Requirements for the rotating output of a strain wave gearhead, with heights in mm from the face where the gear cup sits:
- Load face at 16: six M6 screws, 10 deep, on Ø45; pilot 24 H7, 4 deep.
- Forty crossed rollers Ø5 x 4.8 on a Ø64.2 circle at height 5. Their outer ring has a Ø65.4 bore.
- A lip seal for Ø63 runs at 10.2 to 13.7.
- Cup: boss 3 thick with a 16 H6 bore, then a 3 mm clamp ring with a Ø16.2 bore. Eight M5x12 screws on Ø24 from 0° pass through both. A Ø3.1 hole on Ø27 at 22.5° sets the angle.
- The seat and the spigot that centre the cup must run true to the raceway within 0.012.
- 127 N m momentary, 145 N m of tilt. No grease may pass to the load.
- 1,500 pieces a year.

Rollers, seal and cup all refer to this piece, so it is one body of 100Cr6: turned, drilled, induction hardened at the raceway and ground. Bolting a separate race on would add a joint to the 0.012 run-out.

The outside is Ø63, which the seal needs. A 90° groove with a 1 mm relief carries the rollers. A Ø16 spigot, 5.5 long, centres the cup and stops 0.5 short of the clamp ring's far face. Spigot and raceway are ground in one holding. The spigot is js5, which leaves up to 0.015 of play in the cup's H6 bore, so the cup's boss can run out by 0.012 + 0.015 = 0.027, and its toothed rim by up to 0.025 more.

All holes are blind, which keeps the grease in. The M6 holes end 2.1 above the cup's seat, and the M5 holes end 1.3 below the pilot recess. With 9 kN from each M5, friction holds 8 × 9,000 × 0.15 × 0.012 = 130 N m. That is barely above 127, so the seat must be clean and dry. A stepped blind bore, Ø16.5 then Ø16, continues below the pilot.

The model, in CadQuery:

```python
"""Output flange. Inner ring of the crossed roller bearing, with the spigot that centres the cup. Origin: the flexspline's seat."""

import math
import cadquery as cq

Z_FACE = 91
Z_RACE = 80  # middle of the rollers
Z_CUP_SEAT = 75
EDGE = 0.3
LEAD = 0.5  # lead-in of pilots and seats
NOSE = 0.4  # radius in turned corners
PIN_GRIP = 0.01  # m6 dowels are pressed into holes reamed this much under size
DRILL_POINT = 140
SINK = 0.5  # a hole's mouth is countersunk this much wider
PITCH = {4: 0.7, 5: 0.8, 6: 1.0}
TAP_DRILL = {4: 3.3, 5: 4.2, 6: 5.0}
FLANGE_D = 63
FLANGE_H = Z_FACE - Z_CUP_SEAT
OUTPUT_THREAD, OUTPUT_HOLES, OUTPUT_CIRCLE, OUTPUT_DEPTH = 6, 6, 45, 10
OUTPUT_PILOT_D, OUTPUT_PILOT_DEPTH = 24, 4
STEP_D, STEP_DEPTH = 16.5, 10
FLOOR_D, FLOOR_DEPTH = 16, 13.5
SPIGOT_D, SPIGOT_L = 16, 5.5  # centres the cup, H6/js5; ground in one holding with the raceway
RACE_D = 64.2  # leaves 0.9 of room round the full row of rollers
RACE_GAP = (RACE_D - FLANGE_D) / 2  # from the pitch circle to each ring
ROLLER_D = 5
PRELOAD = 0.002  # across each roller, plus or minus 0.001; the bearing then drags 0.1 to 0.5 N m before it is sealed
VEE = (ROLLER_D - PRELOAD) / math.sqrt(2)  # from the pitch circle to a raceway's apex
RELIEF_W, RELIEF_DEPTH = 1, 3.6
PIN_D = 3
CUP_SCREW = 5
CUP_SCREWS = 8
CUP_CIRCLE = 24
CUP_THREAD_DEPTH = 7.5
CUP_PIN_CIRCLE = 27
CUP_PIN_DEPTH = 5.5
CUP_PIN_ANGLE = 180 / CUP_SCREWS


def polar(diameter, angle):
    return diameter / 2 * math.cos(math.radians(angle)), diameter / 2 * math.sin(math.radians(angle))


def bolt_circle(diameter, count, start=0):
    return [polar(diameter, start + 360 * k / count) for k in range(count)]


def drilled_depth(thread, depth):
    """The core hole runs on three pitches past its thread."""
    return depth + 3 * PITCH[thread]


def point_length(diameter):
    return diameter / 2 / math.tan(math.radians(DRILL_POINT / 2))


def chamfered(corners):
    """Corners are (diameter, z), (diameter, z, chamfer) or (diameter, z, -radius). Gives (r, z, radius) with the chamfers cut."""
    spots, points = [cq.Vector(c[0] / 2, c[1]) for c in corners], []
    for k, (corner, here) in enumerate(zip(corners, spots)):
        size = corner[2] if len(corner) > 2 else 0
        if size > 0:
            ends = [here + (other - here).normalized() * size for other in (spots[k - 1], spots[(k + 1) % len(spots)])]
            points += [(end.x, end.y, 0) for end in ends]
        else:
            points.append((here.x, here.y, -size))
    return points


def half_section(corners):
    """The sketch that a turned piece is revolved from."""
    points = chamfered(corners)
    outline = [p[:2] for p in points]
    sketch = cq.Sketch().polygon([*outline, outline[0]])
    for r, z, radius in points:
        if radius:
            sketch = sketch.reset().vertices(cq.selectors.NearestToPointSelector((r, z, 0))).fillet(radius)
    return cq.Workplane("XZ").placeSketch(sketch.reset())


def blind_hole(diameter, depth):
    """A drilled hole with its mouth at the origin, running down."""
    return half_section([
        (0, 0), (diameter + SINK, 0), (diameter, -SINK / 2),
        (diameter, -depth), (0, -depth - point_length(diameter))]).revolve()


def tapped_hole(thread, depth):
    core, end = TAP_DRILL[thread], drilled_depth(thread, depth)
    return half_section([
        (0, 0), (thread + SINK, 0), (thread, -SINK / 2), (thread, -depth),
        (core, -depth), (core, -end), (0, -end - point_length(core))]).revolve()


def from_above(hole, points, z):
    return cq.Workplane("XY", origin=(0, 0, z)).pushPoints(points).eachpoint(lambda loc: hole.val().moved(loc), True)


def from_below(hole, points, z=0):
    """Holes that enter a face at this height from below."""
    return from_above(hole.rotate((0, 0, 0), (1, 0, 0), 180), points, z)


def raceway(side, z):
    """A 90 degree groove with a relief at its apex, upward; side is -1 on the flange and 1 in the ring."""
    at = lambda depth: RACE_D + 2 * side * depth
    lip, foot = VEE - RACE_GAP, VEE - RELIEF_W / 2
    return [(at(RACE_GAP), z - lip), (at(foot), z - RELIEF_W / 2), (at(RELIEF_DEPTH), z - RELIEF_W / 2),
            (at(RELIEF_DEPTH), z + RELIEF_W / 2), (at(foot), z + RELIEF_W / 2), (at(RACE_GAP), z + lip)]


CUP_HOLES = bolt_circle(CUP_CIRCLE, CUP_SCREWS)
LOAD_HOLES = bolt_circle(OUTPUT_CIRCLE, OUTPUT_HOLES)
CUP_PIN_AT = polar(CUP_PIN_CIRCLE, CUP_PIN_ANGLE)

top = FLANGE_H
flange = half_section([
    (0, -SPIGOT_L), (SPIGOT_D, -SPIGOT_L, LEAD), (SPIGOT_D, 0, -NOSE), (FLANGE_D, 0, EDGE),
    *raceway(-1, Z_RACE - Z_CUP_SEAT), (FLANGE_D, top, EDGE),
    (OUTPUT_PILOT_D, top, EDGE), (OUTPUT_PILOT_D, top - OUTPUT_PILOT_DEPTH, -NOSE),  # pilot 24 H7
    (STEP_D, top - OUTPUT_PILOT_DEPTH, EDGE), (STEP_D, top - STEP_DEPTH),
    (FLOOR_D, top - STEP_DEPTH - (STEP_D - FLOOR_D) / 2), (FLOOR_D, top - FLOOR_DEPTH, -LEAD), (0, top - FLOOR_DEPTH)]).revolve()

result = (
    flange
    .cut(from_above(tapped_hole(OUTPUT_THREAD, OUTPUT_DEPTH), LOAD_HOLES, top))
    .cut(from_below(tapped_hole(CUP_SCREW, CUP_THREAD_DEPTH), CUP_HOLES))
    .cut(from_below(blind_hole(PIN_D - PIN_GRIP, CUP_PIN_DEPTH + 1), [CUP_PIN_AT]))
)
```
